A sprung touch plate closes the end of a nozzle and can be pushed in by 25 mm. At rest, a gap of 25 mm lies between its inner face and the nozzle's fixed sleeve, which measures 756 x 550 mm outside with corners of 30 radius. Fingers must not enter that gap. This part, fixed to the plate's edge, closes one half of the way round, and a second one closes the rest. The plate reaches 4.5 mm beyond the sleeve and may tilt slightly when touched. In the middle of one long side the sleeve has a doorway for a drawer, 350 mm wide and 85 high, which is open at the sleeve's lower edge. The drawer slides on a fixed floor plate inside the sleeve, 6.35 mm thick, whose underside lies 36 mm from the touch plate's inner face at rest. The cutting table takes 2,500 mm. Each year 16 are made.

A low wall that moves with the plate and slides outside the sleeve keeps the gap shut at every position. Against the sleeve 28 mm of height would do: 25 for the gap and 3 of overlap at rest. It stands 39 mm high because of the doorway.

At the doorway the wall has no sleeve to overlap. A wall of 28 mm ends 8 mm short of the floor plate there, over a length of 350 mm, so a fingertip can enter and be caught when the plate is pushed in. At 39 mm the wall's top stands 3 mm above the floor plate's underside at rest, and 3.35 mm below the drawer, which still slides out over it. I keep this height all the way round, so each piece is cut as a plain strip.

When the plate is pushed in, the wall rises past the end of a closed drawer. A drawer left partly out stops the plate after 3.35 mm, and the plate then no longer gives way to a touch. The drawer must therefore be fully in or taken out before the nozzle or anything near it moves.

Between wall and sleeve I leave 1.5 mm, so a tilted plate doesn't jam. With 3.04 mm sheet that makes the outer corner radius 34.5 and brings the wall flush with the plate's edge.

A complete ring would be about 2,580 mm long when flat, too long for the table. Each piece is therefore half: one short side, two rolled corners and half of each long side. The joints fall in the straight long sides, where they are easy to weld and dress. The two halves are identical.

Aluminium 5052-H32 bends and welds well and adds little to the sprung mass.

The model, in build123d:

```python
"""Guard skirt."""

import math
from functools import cache
from build123d import *

SKIN = 3.04


def sin(a):
    return math.sin(math.radians(a))


def cos(a):
    return math.cos(math.radians(a))


def step(pose, leg, part=1.0):
    """The pose (x, y, heading) after a leg: a length, or (angle, radius) with a left turn positive."""
    x, y, h = pose
    if not isinstance(leg, tuple):
        return x + part * leg * cos(h), y + part * leg * sin(h), h
    r, k = math.copysign(leg[1], leg[0]), h + part * leg[0]
    return x + r * (sin(k) - sin(h)), y - r * (cos(k) - cos(h)), k


def aside(pose, v):
    """The pose moved v to its left."""
    return pose[0] - v * sin(pose[2]), pose[1] + v * cos(pose[2]), pose[2]


SNOUT = (756, 550)
SNOUT_R = 30
GUARD_PLAY = 1.5
SKIRT_H = 39  # in the sleeve's doorway it overlaps the floor plate by 3, and passes under the drawer


def rounded(w, h, r, x=0, y=0):
    with BuildSketch() as s:
        with Locations((x, y)):
            RectangleRounded(w, h, r) if r else Rectangle(w, h)
    return s.sketch


def bent(section, pose, legs):
    """A section bent in the XY plane; its own x points to the left of the path."""
    with BuildPart() as p:
        for leg in legs:
            face = Plane((*pose[:2], 0), x_dir=(-sin(pose[2]), cos(pose[2]), 0), z_dir=(cos(pose[2]), sin(pose[2]), 0)) * section
            if isinstance(leg, tuple):
                revolve(face.faces(), Axis((*aside(pose, math.copysign(leg[1], leg[0]))[:2], 0), (0, 0, math.copysign(1, leg[0]))), abs(leg[0]))
            else:
                extrude(face, leg, dir=(cos(pose[2]), sin(pose[2]), 0))
            pose = step(pose, leg)
    return p.part


def rolled(width, pose, legs):
    """A sheet whose face follows the path, with its metal to the left."""
    return bent(rounded(SKIN, width, 0, SKIN / 2, width / 2), pose, legs)


SNOUT_SIDES, SKIRT_R = [v - 2 * SNOUT_R for v in SNOUT], SNOUT_R + GUARD_PLAY + SKIN
SKIRT_START, SKIRT_LEGS = (0, -SNOUT_SIDES[1] / 2 - SKIRT_R, 0), [SNOUT_SIDES[0] / 2, (90, SKIRT_R), SNOUT_SIDES[1], (90, SKIRT_R), SNOUT_SIDES[0] / 2]


@cache
def make_guard_skirt():
    return rolled(SKIRT_H, SKIRT_START, SKIRT_LEGS)


result = make_guard_skirt()
```
